Cable clamps in a breaker are tightened by a screw that turns in place while a threaded cage climbs it and lifts the cable against a copper strap. Heights below are in mm above the strap's top face.

- The screw's lower end pushes on the strap.
- The cage has an M5 x 0.8 thread through two 2 mm layers. They span 0.3 to 4.3 when open and 8.2 to 12.2 when fully raised.
- A case wall from 12.7 to 14.0 has a 5.3 hole.
- Above it is a head chamber 10.4 x 14.4, ending at 17.6. The access hole is 7 in diameter, and the screw must not escape through it.
- Tightening torque is 2 N m.
- Installers use flat or cross-head drivers.

The yearly requirement is 400,000 in a dry cabinet.

Since the cage travels, the screw only needs to span from the strap to its seat: 14 mm below the head. The thread stops 1.2 mm under the head, inside the case wall, so the cage can use its full travel.

At 2 N m the thrust is about 2 / (0.2 x 0.005) = 2,000 N. Over the 12.7 mm² thread root that is about 160 MPa. The chamfered end keeps a 4 mm flat to bear on the copper.

The 8 mm head cannot leave through the 7 mm opening. It is 3.4 mm high, 0.2 mm short of the chamber's top, and its rounded edge enters the opening by another 0.4 mm before it catches, so the end play is about 0.6 mm. A cross recess 2.4 mm deep and a slot 1.1 mm wide accept both drivers.

At 400,000 a year I cold head C10C wire and roll the thread, which wastes almost no metal. The shape has no undercut. Zinc plating protects it.

The part in FreeCAD (millimetres):

```python
"""Terminal screw, head up. z = 0 is the underside of its head, 14 mm above the strap's top face."""

import FreeCAD as App
import Part
from FreeCAD import Vector


def turned(point, angle):
    """A point that is turned by angle about the z axis."""
    return App.Rotation(Vector(0, 0, 1), angle).multVec(Vector(*point))


SCREW_D = 5
SCREW_L = 14
HEAD_D = 8
HEAD_H = 3.4
HEAD_R = 1.5
HEAD_SLOT = (1.1, 1.2)
CROSS_DEEP = 2.4
CROSS = [turned(p, a) for a in (0, 90, 180, 270) for p in ((2.4, -0.55, 0), (2.4, 0.55, 0), (1.2, 0.55, 0), (0.55, 1.2, 0))]  # straight-walled recess


def prism(points, start, end):
    """An outline extruded from z = start to end."""
    face = Part.Face(Part.makePolygon(points + points[:1]))
    return face.translated(Vector(0, 0, start)).extrude(Vector(0, 0, end - start))


shank = Part.makeCylinder(SCREW_D / 2, SCREW_L, Vector(0, 0, -SCREW_L))
shank = shank.makeChamfer(0.5, [e for e in shank.Edges if e.CenterOfMass.z < 0.01 - SCREW_L])

head = Part.makeCylinder(HEAD_D / 2, HEAD_H)
head = head.makeFillet(HEAD_R, [e for e in head.Edges if e.CenterOfMass.z > HEAD_H - 0.01])

screw = shank.fuse(head).removeSplitter()
screw = screw.cut(prism(CROSS, HEAD_H, HEAD_H - CROSS_DEEP))
slot_width, slot_depth = HEAD_SLOT
screw = screw.cut(Part.makeBox(HEAD_D, slot_width, slot_depth, Vector(-HEAD_D / 2, -slot_width / 2, HEAD_H - slot_depth)))

result = screw.removeSplitter()
Part.show(result)
```
